Background: a robot patrols under smelting cells whose bottoms, at up to 450 °C, radiate onto its flat sheet-metal deck. Cooling air for the electronics flows beneath that deck. This part keeps the deck's heat out of that air.

Measured from the deck's middle, x across and y along, in mm:
- Flat deck: 320 × 256, with welds and bends along its edges.
- A reinforcing plate shaped like an H is bonded under the deck. Its legs run from x = ±92 to ±124 and y = −98 to 102; its crossbar from y = −28 to 32. It must lie directly on the deck.
- Two M4 screw heads at x = 80, y = −48 and −108, and a cable at x = 80, y = −78, pass the deck.
- 40 mm is free below; cables hang lower.
- Air up to 60 °C, vibration. 20 a year.

The shield hangs upside down under hot sheet, so it should be light and must not soften. Needled glass felt does both; I take it 5 mm thick, which leaves most of the 40 mm to the air. It is cut flat and needs no tool of its own shape.

The worst heat decides both the felt and how it is held. A deck left standing under a wide bottom at 450 °C settles near 385 °C: there it takes in 0.82 × 5.67 × 10⁻⁸ × (723⁴ − 658⁴) ≈ 4.0 kW/m², and sheds about as much, 12 W/m²K × 325 K = 3.9 kW/m², to air of 60 °C. Glass felt is good for 500 °C; aramid felt lasts only at about 200 °C, and silicone glue at little more.

So the mat isn't glued, but hangs on ten aluminium pins with 25 mm clip washers of stainless steel. I ask the cover's designer to weld these pins, 3 mm thick and 12 mm long, under the deck before it is painted: at x = ±140, y = 0 and ±108, and at x = ±45, y = ±80. They pierce the felt, which needs no holes for them, and every washer lies wholly on felt. The washers get nearly as hot as the deck and let some heat through, but they cover only 49 of the felt's 485 cm².

The mat measures 308 × 244 mm, 6 mm short of the deck's edge all round, so it lies flat and keeps off welds and bends.

An H-shaped opening, 2 mm larger on every side than the reinforcing plate, lets that plate bear directly on the deck. Whatever is bolted through the plate then clamps no felt. The cost is that some heat still comes through there.

Three 12 mm holes clear the screw heads and the cable, with room for a screwdriver.

CAD program (build123d, mm):

```python
"""Heat shield. Needled glass felt, held under the deck by pins that pierce it, against the heat from above; its upper face, z = 5, lies on the deck, and the cooling air flows beneath it."""

from math import acos, sin, tan
from build123d import *

FELT_T = 5
DECK_X = 160
DECK_Y = 128
PICKUP_X = 80
PICKUP_Y = -78
PICKUP_SPOTS = [(0, -30), (0, 30)]
MAST_Y = 2
DOUBLER_XS, DOUBLER_YS = (92, 124), (30, 100)  # the H-shaped reinforcing plate: its legs' edges in x; half the crossbar's width and half the legs' length, about y = MAST_Y
DOWN = (Align.CENTER, Align.CENTER, Align.MAX)
CUT = Mode.SUBTRACT


def four(x, y):
    return [(x, y), (-x, y), (-x, -y), (x, -y)]


def on_z(z, way=1):
    """The face at that z which looks along way; its points are (x, y) for +1 and (x, -y) for -1."""
    return Plane((0, 0, z), x_dir=(1, 0, 0), z_dir=(0, 0, way))


def path_of(points):
    """A closed run of lines (start, end) and arcs (start, middle, end). A third number rounds that corner or, if negative, chamfers it."""
    turns = []
    for before, here, after in zip([points[-1], *points], points, [*points[1:], points[0]]):
        p, size = Vector(*here[:2]), here[2] if len(here) > 2 else 0
        a, b = (Vector(*before[:2]) - p).normalized(), (Vector(*after[:2]) - p).normalized()
        if size > 0:
            half = acos(a.dot(b)) / 2
            turns.append([p + a * (size / tan(half)), p + (a + b).normalized() * (size / sin(half) - size), p + b * (size / tan(half))])
        else:
            turns.append([p - a * size, p - b * size] if size else [p])
    runs = []
    for turn, following in zip(turns, [*turns[1:], turns[0]]):
        runs += [tuple(turn)] * (len(turn) > 1) + [(turn[-1], following[0])] * ((turn[-1] - following[0]).length > 1e-6)
    return runs


def outline(points, plane=Plane.XY):
    """The sketch inside path_of(points), on a plane."""
    return plane * Face(Wire([Edge.make_line(*run) if len(run) == 2 else Edge.make_three_point_arc(*run) for run in path_of(points)]))


def holes(face, spots, d, depth):
    with Locations(face), Locations(*spots):
        Cylinder(d / 2, depth, align=DOWN, mode=CUT)


def plate(x, y, r=0, plane=Plane.XY, at=(0, 0)):
    """A rectangle of half sizes x and y with round corners."""
    return outline([(at[0] + u, at[1] + v, r) for u, v in four(x, y)], plane)


def doubler_outline(room=0):
    near, far, waist, reach = DOUBLER_XS[0] - room, DOUBLER_XS[1] + room, DOUBLER_YS[0] + room, DOUBLER_YS[1] + room
    half = [(near, -waist, 10), (near, -reach, 6), (far, -reach, 6), (far, reach, 6), (near, reach, 6), (near, waist, 10)]
    return outline([(s * x, MAST_Y + s * y, r) for s in (1, -1) for x, y, r in half])


with BuildPart() as mat:
    extrude(plate(DECK_X - 6, DECK_Y - 6, 6), FELT_T)
    extrude(doubler_outline(2), FELT_T, dir=(0, 0, 1), mode=CUT)
    holes(on_z(FELT_T), [(PICKUP_X + x, PICKUP_Y + y) for x, y in (*PICKUP_SPOTS, (0, 0))], 12, FELT_T)

result = mat.part
```
